A belt conveyor stands on the table of a test station. Its two beams are 20 mm wide and 100 mm apart between centres, and their undersides must lie 6 mm above the table. Design the piece that ties them together and holds them down. Three are used along each conveyor, 60 a year.

Each beam has an M6 thread in the middle of its underside. The table has M6 threads 80 mm either side of the conveyor's centreline. The conveyor is built on a bench and set down complete, so the table screws must be reached from above, outside the beams. The piece must lie flat on the table.

The drive overhangs the table's end and tries to lift the conveyor behind it: allow 300 N upward on one piece, shared by both beams.

The 6 mm between beam and table is the thickness, so this is a flat strip: 6061-T6 aluminium, 180 × 40 × 6 mm, laser-cut with 5 mm corners cut off and then drilled in a jig.

It has four M6 countersunk holes. The pair at ±50 mm opens downward, because the beams are screwed on from below at the bench and the heads must not touch the table. The pair at ±80 mm opens upward for a key from above. A head sinks 3.7 mm; its countersink meets the 6.6 mm hole 3.4 mm down, which leaves 2.6 mm of straight hole.

With 150 N lifting at each beam, 30 mm from the table screw, the moment is 4,500 N mm. With the whole countersink taken out of the width, 26.6 mm remain: 4,500 / (26.6 × 6² / 6) = 28 MPa. Aluminium carries that easily.

The part in CadQuery (millimetres):

```python
"""Foot."""

import cadquery as cq

CLEARANCE = {3: 3.4, 4: 4.5, 5: 5.5, 6: 6.6, 8: 9}

FOOT_L, FOOT_W, FOOT_T, FOOT_SCREW_X = 180, 40, 6, 80
BEAM_X = 50


def both_sides(spots):
    return [(side * u, v) for side in (-1, 1) for u, v in spots]


def countersunk(m):
    return CLEARANCE[m], 2 * 1.12 * m, 90  # ISO 10642 head


result = (
    cq.Workplane("XY")
    .box(FOOT_L, FOOT_W, FOOT_T, centered=(True, True, False))
    .edges("|Z")
    .chamfer(5)
    .faces("<Z")
    .workplane(origin=(0, 0, 0))
    .pushPoints(both_sides([(BEAM_X, 0)]))
    .cskHole(*countersunk(6))
    .faces(">Z")
    .workplane(origin=(0, 0, FOOT_T))
    .pushPoints(both_sides([(FOOT_SCREW_X, 0)]))
    .cskHole(*countersunk(6))
)
```
